A turning column 2.1 m tall stands on a bearing at its foot; at the top it only needs steadying. Design the holder for the top bearing. Datum: the underside of the cabinet's roof, on the turning axis.

The roof is aluminium, 10 mm thick, with a 42 mm bore and three M4 threads on a 54 mm circle. The bearing is a sealed 6002, 15 × 32 × 9 mm, and its lower face should lie level with the datum. Its inner ring slides on the column's pivot, so this holder must keep the outer ring by itself. The pivot ends level with the bearing's top.

A 3 kg load 400 mm off the axis gives 12 N m, or 6 N up here; allow 50 N for knocks. The cabinet is filled with dry gas, which should not escape at this point. The holder must come off from above the roof. We build 150 a year.

Loads are tiny; what counts is that bearing seat and roof bore share one axis. I turn it from 6061 bar, with spigot and seat in one set-up.

The spigot is 41.9 mm in diameter, 0.05 mm clear all round in the roof, and 10 mm long. A flange of 66 mm, 4 mm thick, rests on the roof and takes three M4 screws through 4.5 mm holes, so the whole piece lifts out upward.

The seat is bored to 31.99 mm, JS7, for a light press fit on the outer ring at middle sizes, since the inner ring must stay free to slide. The fit alone does not keep the ring, though: the widest seat, 32.003 mm, leaves the smallest ring, 31.989 mm, 0.014 mm of play, and aluminium grows more than steel as it warms. So I bond the outer ring in with medium-strength retaining compound, level with the mouth; a thin film on its outside is enough, and none may reach the seals or the inner ring. A worn bearing is then changed together with its holder. A 0.5 mm chamfer leads the bearing in, and about 5 mm of wall stands round it.

The bore is 11 mm deep, 2 mm more than the bearing, so the pivot's end has room. Above it 3 mm of metal stay closed, which keeps the gas in without a separate cap.

CAD program (build123d, mm):

```python
"""Top housing."""

import math
from build123d import *

def local(at, angle, u, t=0):
    """The point u along the direction angle from at, and t to the left of it."""
    c, s = math.cos(math.radians(angle)), math.sin(math.radians(angle))
    return (at[0] + u * c - t * s, at[1] + u * s + t * c)


def ring(circle, count, first=0, at=(0, 0)):
    return [local(at, first + 360 * k / count, circle / 2) for k in range(count)]


ROOF_T = 10
SPIGOT_PLAY = 0.05  # a side, for what is centred in a routed seat
TOP_BEARING = (15, 32, 9)
TOP_BODY = 42
TOP_FLANGE = 66
TOP_SCREWS = ring(54, 3)
TOP_SEAT = TOP_BEARING[1] - 0.01
CLEAR = {2: 2.4, 3: 3.4, 4: 4.5, 5: 5.5, 6: 6.6, 8: 9}
LOW = (Align.CENTER, Align.CENTER, Align.MIN)


def outline(points):
    """A polygon; a third number rounds that corner."""
    with BuildSketch() as sketch:
        Polygon(*[p[:2] for p in points], align=None)
        for x, y, *radius in points:
            if radius:
                fillet(sketch.vertices().sort_by_distance((x, y, 0))[0], radius[0])
    return sketch.sketch


def boss(d, z0, z1, points=((0, 0),), plane=Plane.XY, mode=Mode.ADD):
    with Locations(*[plane.location * Pos(*p, z0) for p in points]):
        Cylinder(d / 2, z1 - z0, align=LOW, mode=mode)


def holes(d, z0, z1, points=((0, 0),), plane=Plane.XY):
    boss(d, z0, z1, points, plane, Mode.SUBTRACT)


def turned(profile):
    """Revolves (radius, z) about z."""
    revolve(Plane.XZ * outline(profile), Axis.Z)


def spigot(seat, end, shoulder, play=SPIGOT_PLAY):
    """The profile of a spigot for a seat of that diameter, from its chamfered end to its shoulder."""
    r = seat / 2 - play
    return [(r - 0.5, end), (r, end + math.copysign(0.5, shoulder - end)), (r, shoulder)]


TOP_OUTSIDE = [*spigot(TOP_BODY, 0, ROOF_T), (TOP_FLANGE / 2, ROOF_T), (TOP_FLANGE / 2, ROOF_T + 4)]
TOP_INSIDE = [(TOP_SEAT / 2 + 0.5, 0), (TOP_SEAT / 2, 0.5), (TOP_SEAT / 2, TOP_BEARING[2] + 2)]  # the bearing sits flush with the mouth, its outer ring bonded in

with BuildPart() as part:
    turned([*TOP_OUTSIDE, (0, ROOF_T + 4), (0, TOP_BEARING[2] + 2), *TOP_INSIDE[::-1]])
    holes(CLEAR[4], ROOF_T, ROOF_T + 4, TOP_SCREWS)

result = part.part
```
